- Carries a drone's front motor and turns with it through 105°, from cruise to 15° past hover.
- Datum: the tilt axis is y, the motor's axis z, and they cross at the origin.
- It straddles a fixed head 17.6 mm wide and 6.5 mm in radius about the tilt axis. Flanged bearings with 4 mm bores sit in both sides and stand 1 mm proud. At both ends of travel a flat flank of the head lies parallel to the motor's base, also 6.5 mm from the axis.
- Travel may overrun by 3°.
- Motor: 34 mm in diameter, four M3 threads on a 19 mm circle in its base.
- A link drives it at 8 mm from the axis, 21° above x, just outside y +15.3. It pulls with up to 47 N.
- Thrust 20 N, along z.
- Outdoors, −20 to +35 °C. 240 a year.

The motor's thrust must reach two bearings without spreading the arms between them, so I mill plate and ears from one piece of 6061-T6 and anodise it.

The motor plate is 36 mm across and 3 mm thick, with its underside 8 mm from the tilt axis. That leaves 1.5 mm to the head, and still about 0.5 mm at the plate's edge when travel overruns by 3°. A button-head screw would use up that gap, so the four M3 holes are countersunk from below.

The ears stand 20.6 mm apart, 0.5 mm clear of each bearing flange. They are 5 mm thick, for an M5 thread on the tilt axis: a screw with a 4 mm pin goes in from each side, so the cradle can be fitted over the head after the bearings.

The starboard ear also holds the link's M2.5 thread, 8 mm from the axis, so no separate lever is needed. A 9 mm hole lies under the motor's shaft.

The part in FreeCAD (millimetres):

```python
"""Tilt cradle. The motor plate with two ears; z is the motor's axis and the origin lies on the tilt axis."""

import FreeCAD as App
import Part
from FreeCAD import Vector
from math import atan2, cos, degrees, radians, sin

OUT, UP = Vector(0, 1, 0), Vector(0, 0, 1)
M3_CLEAR = 3.4
SUNK_D = 6.72
PIVOT_X = -12
PIVOT_Z = 16
TILT_TRAVEL = 105
CRADLE_D, CRADLE_Z, CRADLE_T, EAR_IN, EAR_T, EAR_R = 36, 8, 3, 10.3, 5, 5
FRONT_CIRCLE = 19  # motor base, four M3 on a circle
TILT_SERVO_Z = -1.5
TILT_SHAFT_X = 16.5
CRANK = 8
PIVOT_THREAD = 5


def rod(start, way, d, length, back=0):
    """A cylinder from back behind start to length beyond it."""
    return Part.makeCylinder(d / 2, length + back, start - way * back, way)


def polar(r, angle):
    return r * cos(radians(angle)), r * sin(radians(angle))


LINK_ANGLE = degrees(atan2(TILT_SERVO_Z - PIVOT_Z, TILT_SHAFT_X - PIVOT_X))
CRANK_ANGLE = LINK_ANGLE + TILT_TRAVEL / 2  # on the cradle; square to the link at half travel
CRANK_PIN = polar(CRANK, CRANK_ANGLE)
EAR_OUT = EAR_IN + EAR_T
FRONT_HOLES = [polar(FRONT_CIRCLE / 2, 45 + 90 * k) for k in range(4)]
SHAFT_CLEAR = 9


def cradle_ear():
    """The side profile, extruded over the full width; the plate's ends run past its round edge."""
    def at(x, z):
        return Vector(x, -EAR_OUT, z)

    arc = Part.Arc(at(-EAR_R, 0), at(*polar(EAR_R, 225)), at(*polar(EAR_R, 300))).toShape()
    lines = Part.makePolygon([
        at(*polar(EAR_R, 300)), at(CRANK + 2.5, 0.3), at(CRANK + 2.5, CRADLE_Z), at(CRADLE_D, CRADLE_Z),
        at(CRADLE_D, CRADLE_Z + CRADLE_T), at(-CRADLE_D, CRADLE_Z + CRADLE_T), at(-CRADLE_D, CRADLE_Z),
        at(-EAR_R, CRADLE_Z), at(-EAR_R, 0),
    ])
    body = Part.Face(Part.Wire([arc] + lines.Edges)).extrude(OUT * (2 * EAR_OUT))
    corners = []
    for e in body.Edges:
        c = e.CenterOfMass
        if abs(c.y) < 0.01 and 0.1 < c.z < CRADLE_Z + 0.1 and abs(c.x) < EAR_OUT:
            corners.append(e)
    return body.makeFillet(3.2, corners)


part = cradle_ear()
part = part.cut(rod(Vector(0, 0, 0), OUT, PIVOT_THREAD, CRADLE_D, CRADLE_D))

# the cylinder's seam is turned to y, outside the part
disc = rod(Vector(0, 0, 0), UP, CRADLE_D, CRADLE_D / 2, CRADLE_D / 2)
part = part.common(disc.rotated(Vector(0, 0, 0), UP, 90))

# room between the ears
part = part.cut(Part.makeBox(2 * CRADLE_D, 2 * EAR_IN, 2 * CRADLE_Z, Vector(-CRADLE_D, -EAR_IN, -CRADLE_Z)))
part = part.removeSplitter()

part = part.cut(rod(Vector(CRANK_PIN[0], 0, CRANK_PIN[1]), OUT, 2.5, CRADLE_D))
part = part.cut(rod(Vector(0, 0, 0), UP, SHAFT_CLEAR, CRADLE_D))

# motor screws, sunk from below
for x, y in FRONT_HOLES:
    seat = Vector(x, y, CRADLE_Z)
    part = part.cut(rod(seat, UP, M3_CLEAR, CRADLE_T + 1, 1))
    part = part.cut(Part.makeCone(SUNK_D / 2, M3_CLEAR / 2, (SUNK_D - M3_CLEAR) / 2, seat, UP))

result = part.removeSplitter()
Part.show(result)
```
